At each end of a lifting arm's links a hub houses two roller bearings on a 35 mm pin, inside a fork whose inner faces are 138.6 mm apart. The bearings are 62 mm outside, with inner rings 36 mm wide and outer rings 35 mm, and each may see 20 kN; the hub must also pass on 1 kN m that tries to rock it on the pin. A 70 mm square tube with a 5 mm wall is welded to its middle, and 240 hubs are made a year.

The rocking moment sets the length. At 120 mm the bearings sit at the very ends, 84 mm between centres, so 1 kN m adds about 12 kN to each. That leaves 9.3 mm on either side for spacers in the fork.

I turn the hub from heavy S355 tube, 80 mm outside, which leaves 9 mm of wall around the bearings. It is wider than the square tube, so that tube's coped walls can wrap round it.

The middle is bored to 56 mm and gives each outer ring a shoulder 3 mm high. The seats are 35.5 mm deep: the narrower outer ring then sits centred on its inner ring, whose face comes flush with the hub's end. They are 0.04 mm under the ring's size for a press fit. Welding would distort them, so they are bored afterwards.

The part in FreeCAD (millimetres):

```python
"""Link boss."""

import FreeCAD as App
import Part
from FreeCAD import Vector

CUP_GRIP = 0.04
LEAD_IN = 1
PIVOT_BEARING, PIVOT_OUTER_W = (35, 62, 36), 35  # NNF 5007, 20 kN at most of 88; its outer ring is the narrower
BOSS_D = 80
BOSS_L = 120
BOSS_BORE = 56
PIVOT_SEAT = (PIVOT_BEARING[2] + PIVOT_OUTER_W) / 2


def rounds(*steps):
    """Coaxial cylinders along z: (diameter, from, to)."""
    return [Part.makeCylinder(d / 2, z1 - z0, Vector(0, 0, z0)) for d, z0, z1 in steps]


def rims(part, *circles):
    """The circular edges about the z axis with these (diameter, z)."""
    found = [e for e in part.Edges if isinstance(e.Curve, Part.Circle)]
    return [e for e in found if any(abs(2 * e.Curve.Radius - d) < 1e-3 and (e.Curve.Center - Vector(0, 0, z)).Length < 1e-3 for d, z in circles)]


half, seat, width = BOSS_L / 2, PIVOT_BEARING[1] - CUP_GRIP, PIVOT_SEAT
boss = rounds((BOSS_D, -half, half))[0]
for bore in rounds((BOSS_BORE, -half, half), (seat, -half, width - half), (seat, half - width, half)):
    boss = boss.cut(bore)
boss = boss.removeSplitter()
result = boss.makeChamfer(LEAD_IN, rims(boss, *((d, z) for d in (BOSS_D, seat) for z in (-half, half))))

Part.show(result)
```
